Each side of a drone stands on one leg, which joins the body to a ground skid and leans 17° from upright. Design the member between the two end fittings.

- Lower fitting: a round socket of 25.4 mm bore, 44 mm deep, with an M3 cross bolt 26 mm above its floor. The joint is bonded.
- Upper fitting: a clamp of 25.1 mm bore, 55 mm deep, with an M3 cross bolt 16 mm below its end.
- The socket's floor and the clamp's end are 440 mm apart. Both bolts run fore and aft.
- Worst case is a nose-first landing: 173 N upward at the skid's front tip, 244 mm ahead of the leg. The skid's axis lies 116 mm outboard of the leg at the clamp's mouth.
- It should be as light as possible. Wet grass and grit.
- 240 a year.

The landing bends the leg fore and aft by 173 × 0.244 = 42 N·m, and sideways by 20 N·m at the clamp. Together that is 47 N·m. A round tube suits bending from any side, and both fittings ask for 25 mm.

With a 0.8 mm wall the section modulus is 357 mm³, so the open tube sees 131 MPa. The bolt holes decide the alloy. They lie on the faces that fore-and-aft bending stretches, where the nominal 142 MPa rises about threefold, to some 430 MPa, if the fitting has taken none of the load by then. 6061 could yield there. 7075-T6, at around 500 MPa, does not.

The piece is drawn tube sawn to 440 mm, with two 3.2 mm holes drilled through in one jig, 26 and 424 mm from the lower end, so that they line up. It weighs about 75 g. Black anodising protects it from wet and grit.

The part in CadQuery (millimetres):

```python
"""Strut. It lies along x, with its lower end at the origin; y runs fore and aft.
STRUT_ENDS, TEE_BOLTS[0] and BRACKET_BOLT count up the leg from the skid's axis, 12 mm below the strut's lower end."""

import cadquery as cq

TUBE_WALL = 0.8
STRUT_D = 25
CROSS_HOLE = 3.2
STRUT_ENDS = (12, 452)
TEE_BOLTS = (38, 23)
BRACKET_BOLT = 436

tube = (
    cq.Workplane("YZ")
    .circle(STRUT_D / 2)
    .circle(STRUT_D / 2 - TUBE_WALL)
    .extrude(STRUT_ENDS[1] - STRUT_ENDS[0])
)

holes = (
    cq.Workplane("XZ")
    .pushPoints([(s - STRUT_ENDS[0], 0) for s in (TEE_BOLTS[0], BRACKET_BOLT)])
    .circle(CROSS_HOLE / 2)
    .extrude(STRUT_D, both=True)
)

result = tube.cut(holes)
```
